Please design the upper housing of a dust station, the part that the buyer sees, for 100,000 stations a year. The datum is the floor under the station's axis, with y to the rear. It continues a lower housing, an oval of 261.4 × 207.4 mm at a seam 170 mm up, whose lip rises 2.5 mm inside. At the top it lies on the flange of a bag chamber at 335.5 mm, with screws from above at (-66, -45), (-66, 52) and (107, ±28), and must leave the chamber's 149 × 131 mm mouth open. A lid turns on a 2.5 mm pin at y 100.3, height 338.2 mm, and has to stop at 95 degrees; suction presses it down with 253 N, and in front its two 4 mm feet land on this housing at (±50, -82). A round display of 68 mm sits in front at 259 mm. Mains runs inside, so the plastic must be flame retardant.

The shell is one tall moulding in flame-retardant ABS with a 2.5 mm wall. Its sides lean in by 0.55 degrees, 1.6 mm over the height, which is enough to release it and hardly shows. At the seam it steps back inside to slip over the lower lip with 0.15 mm of play.

A deck closes the top. It lies directly on the chamber's flange, which takes the pressure of the lid's gasket. The lid's feet, though, stand 6 mm in front of the flange, which ends at y -76, and they bend the deck: taken about the hinge, up to 253 × 100.3 / 182.3 = 139 N comes down on them. Even if one foot took it all, on a strip 18 mm wide across the 18 mm between flange and front wall, the stress would be 139 × 6 × 12 / 18 / (18 × 2.5² / 6) = 30 MPa, below the 40 MPa or so at which ABS yields. The four screws sit in this deck and disappear under the lid.

The hinge is a lug 20 mm wide at the rear edge, with a bore of 2.48 mm that grips the pin. A heel on the lug stops the open lid, so no separate stay is needed. In front, a notch 9 mm deep gives the fingers a hold on the lid. The display lies in a recess of 1.3 mm, flush with the skin, over a 60 mm hole for its board.

The part in CadQuery (millimetres):

```python
"""Upper tower shell."""

import math
import cadquery as cq

WALL = 2
TOWER_WALL = 2.5
DRAFT = 0.6
TOWER_DRAFT = 0.55
FILLET = WALL / 2
PLAY = 0.3
PRESS = 0.02
PASS = 3.2
TOWER_HALF = 130
TOWER_DEEP = 103
CORNER = (48, 15)
CORNER_R = 80
TOWER_SEAM = 170
TOWER_RIM = 338
BELT = 0.7
RIM_SET = BELT - (TOWER_RIM - TOWER_SEAM) * math.tan(math.radians(TOWER_DRAFT))
DISPLAY_Z = 259
DISPLAY_D = 68
CHAMBER, CHAMBER_TOP, DECK_SCREWS = (-56, 98, -68, 68), TOWER_RIM - TOWER_WALL, [(-66, -45), (-66, 52), (107, -28), (107, 28)]
HINGE_Y = 100.3
HINGE_Z = 338.2
HINGE_R = 3
HINGE_PIN = 2.5
LUG = 10
LID_OPEN = 95
SIDES = (1, -1)
FAR = 400


def polar(r, angle, about=(0, 0)):
    return about[0] + r * math.cos(math.radians(angle)), about[1] + r * math.sin(math.radians(angle))


def belt(plan, *circles):
    """The outline of a belt round the circles (centre, radius), taken anticlockwise."""
    ways = [math.degrees(math.atan2(b[1] - a[1], b[0] - a[0]) - math.acos((ra - rb) / math.dist(a, b))) for (a, ra), (b, rb) in zip(circles, [*circles[1:], circles[0]])]
    plan = plan.moveTo(*polar(circles[0][1], ways[-1], circles[0][0]))
    for k, (centre, r) in enumerate(circles):
        following, r_next = circles[(k + 1) % len(circles)]
        middle = ways[k - 1] + (ways[k] - ways[k - 1]) % 360 / 2
        plan = plan.threePointArc(polar(r, middle, centre), polar(r, ways[k], centre))
        plan = plan.lineTo(*polar(r_next, ways[k], following))
    return plan.close()


def oval(grow=0):
    """The tower's plan: four corner arcs, joined by flatter arcs at the front, back and sides."""
    (cx, cy), r = CORNER, CORNER_R + grow
    across, deep = TOWER_HALF - CORNER_R, TOWER_DEEP - CORNER_R
    side, face = (cy ** 2 + (across - cx) ** 2) / (2 * (across - cx)), (cx ** 2 + (deep - cy) ** 2) / (2 * (deep - cy))
    first, second = math.degrees(math.asin(cy / side)), math.degrees(math.acos(cx / face))
    a, b, c = (polar(r, turn, CORNER) for turn in (first, (first + second) / 2, second))
    return (
        cq.Workplane("XY", origin=(0, 0, TOWER_SEAM))
        .moveTo(a[0], -a[1])
        .threePointArc((TOWER_HALF + grow, 0), a)
        .threePointArc(b, c)
        .threePointArc((0, TOWER_DEEP + grow), (-c[0], c[1]))
        .threePointArc((-b[0], b[1]), (-a[0], a[1]))
        .threePointArc((-TOWER_HALF - grow, 0), (-a[0], -a[1]))
        .threePointArc((-b[0], -b[1]), (-c[0], -c[1]))
        .threePointArc((0, -TOWER_DEEP - grow), (c[0], -c[1]))
        .threePointArc((b[0], -b[1]), (a[0], -a[1]))
        .close()
    )


def tower_body(inset, end, r=0):
    """The tower's skin from the seam, where it is widest, up to the level end."""
    body = oval(BELT - inset).extrude(end - TOWER_SEAM, taper=TOWER_DRAFT)
    return body.faces(">Z").edges().fillet(r) if r else body


def finger_notch(grow=0):
    front = -TOWER_DEEP - 9
    low, high = -TOWER_DEEP + 7 + grow, -TOWER_DEEP + 9 + grow
    return (
        cq.Workplane("XY", origin=(0, 0, TOWER_RIM - 9 - grow))
        .moveTo(0, (front + low) / 2)
        .rect(2 * (28 + grow), low - front)
        .workplane(offset=9 + grow)
        .moveTo(0, (front + high) / 2)
        .rect(2 * (36 + grow), high - front)
        .loft(ruled=True)
    )


HINGE = (HINGE_Y, HINGE_Z)


def chamber_outline(grow=0):
    x0, x1, y0, y1 = CHAMBER
    deck = cq.Workplane("XY", origin=(0, 0, CHAMBER_TOP))
    return belt(deck, ((x0 + 16, y1 - 16), 16 + grow), ((x0 + 16, y0 + 16), 16 + grow), ((x1 - 35, y0 + 35), 35 + grow), ((x1 - 35, y1 - 35), 35 + grow))


wall = TOWER_WALL
heel = polar(math.hypot(TOWER_DEEP + RIM_SET - HINGE_Y, 4.2), math.degrees(math.atan2(4.2, TOWER_DEEP + RIM_SET - HINGE_Y)) - LID_OPEN, HINGE)

hinge_block = (
    cq.Workplane("XY", origin=(0, 0, CHAMBER_TOP))
    .moveTo(0, (HINGE_Y - 5.2 + FAR) / 2)
    .rect(88, FAR - (HINGE_Y - 5.2))
    .extrude(HINGE_Z - 5.3 - CHAMBER_TOP, taper=DRAFT)
)
cavity = tower_body(wall, CHAMBER_TOP, FILLET).cut(finger_notch(WALL)).cut(hinge_block)

shell = (
    tower_body(0, TOWER_RIM)
    .cut(cavity)
    .cut(oval(BELT - 1.2).extrude(2.8))
    .cut(finger_notch())
    .cut(chamber_outline(-wall).extrude(TOWER_RIM - CHAMBER_TOP))
    .cut(cq.Workplane("XY", origin=(0, 0, CHAMBER_TOP)).pushPoints(DECK_SCREWS).circle(PASS / 2).extrude(TOWER_RIM - CHAMBER_TOP))
)

# Seat of the display
display = cq.Workplane("XZ", origin=(0, 0, DISPLAY_Z))
seat = display.circle((DISPLAY_D + 0.3) / 2).extrude(FAR).cut(tower_body(1.3, TOWER_RIM))
window = cq.Workplane("XZ", origin=(0, 0, DISPLAY_Z)).circle((DISPLAY_D - 8) / 2).extrude(FAR)
shell = shell.cut(seat).cut(window)

# Hinge lug, with the heel that stops the open lid
for s in SIDES:
    shell = shell.cut(cq.Workplane("YZ", origin=(s * LUG, 0, 0)).moveTo(*HINGE).circle(HINGE_R + PLAY).extrude(s * (60 - LUG)))
lug = (
    cq.Workplane("YZ")
    .moveTo(*HINGE)
    .circle(HINGE_R)
    .extrude(LUG, both=True)
    .union(
        cq.Workplane("YZ")
        .polyline([(HINGE_Y + 1, heel[1]), heel, (heel[0], heel[1] - 1.5), (HINGE_Y + 1, heel[1] - 4)])
        .close()
        .extrude(LUG, both=True)
    )
)
pin = cq.Workplane("YZ").moveTo(*HINGE).circle((HINGE_PIN - PRESS) / 2).extrude(LUG, both=True)
shell = shell.union(lug).cut(pin)

result = shell
```
